- Cross member of a welded pedestal under an industrial robot. It ties two legs together so that the frame doesn't rack when the robot stops hard.
- The legs are 160 mm square steel tubes with outer corners of radius 10. Their facing sides are 510 mm apart.
- Two members are used high up, against the underside of the top plate, and two lower down.
- Each end sees up to 0.5 kN m of bending in a crash.
- Painted indoors with the frame; coolant splash.
- Each pedestal takes four: 6,000 a year.

At 6,000 a year this should be one saw cut at each end and nothing more. I use 120 mm square tube with a 4 mm wall in S235, cut square to 510 mm.

The width comes from the weld. A leg's flat side is 160 − 2 × 10 = 140 mm wide, so a 120 mm rail leaves 10 mm on both sides for a fillet. A rail as wide as the leg would end on the round corners.

Strength isn't in question: the section modulus is 67,000 mm³, so 0.5 kN m gives 7.5 MPa. The depth serves stiffness. The flat upper side also lets the high pair be welded along the top plate.

The part in FreeCAD (millimetres):

```python
"""Long rail."""

import FreeCAD as App
import Part
from FreeCAD import Vector

LEG_SQUARE, LEG_X = 160, 335
RAIL_SQUARE, RAIL_WALL = 120, 4


def prism(square, r, length):
    """A square bar with round corners, standing on XY about the Z axis."""
    body = Part.makeBox(square, square, length, Vector(-square / 2, -square / 2, 0))
    upright = [e for e in body.Edges if e.BoundBox.ZLength > length / 2]
    return body.makeFillet(r, upright)


length = 2 * LEG_X - LEG_SQUARE

outside = prism(RAIL_SQUARE, 2 * RAIL_WALL, length)
inside = prism(RAIL_SQUARE - 2 * RAIL_WALL, RAIL_WALL, length)

result = outside.cut(inside)
Part.show(result)
```
